On the top frame of a motion platform, six M8 cap screws with 13 mm heads pass sideways through each 40 × 40 mm aluminium profile rail, along the middle of its outer face, and this part goes between the heads and the rail. Measured from the middle of the rail's length, the screws sit at ±40, ±80 and ±120 mm, each tightened to about 10 kN; they lie on the centre line of an open slot whose mouth is 9 mm wide, and folded brackets cover the same face from 178 mm outward at both ends. The face is in plain view indoors, 600 parts are needed a year, and our tumbler takes nothing longer than 300 mm.

A 13 mm head over a 9 mm slot rests on two slivers of soft aluminium, together about 26 mm². At 10 kN that is 385 MPa, and the lips would give way. A strip across the slot gives each head a full ring to sit on, about 69 mm² or 145 MPa, and passes the force on along both lips.

I make it of 3 mm stainless 304, laser-cut flat, with six 9 mm clearance holes. One strip for all six screws is quicker to fit than loose washers and looks tidier.

It is 352 mm long, which leaves 2 mm to the bracket at each end, and 38 mm wide, so it stays 1 mm inside the rail's edges. The corners have a 2 mm radius. It is too long for the tumbler, so the outline is broken by 0.3 mm on the mill, with the strip held down through its own holes. Those holes are left as cut, since the heads cover them.

The part in CadQuery (millimetres):

```python
"""Rail strip."""

import cadquery as cq

RAIL_BOLTS = (-120, -80, -40, 40, 80, 120)
SHEET = 3
STRIP_LENGTH, STRIP_W = 352, 38
CLEAR = {2: 2.4, 3: 3.4, 4: 4.5, 5: 5.5, 6: 6.6, 8: 9, 10: 11, 12: 13.5, 20: 21}
EDGE_BREAK = 0.3  # on cut pieces that are too large to tumble


def make_rail_strip():
    return (
        cq.Workplane("XY")
        .box(STRIP_LENGTH, STRIP_W, SHEET, centered=(True, True, False))
        .edges("|Z")
        .fillet(2)
        .faces("|Z")
        .edges()
        .chamfer(EDGE_BREAK)
        .faces(">Z")
        .workplane()
        .pushPoints([(u, 0) for u in RAIL_BOLTS])
        .hole(CLEAR[8])
    )


result = make_rail_strip()
```
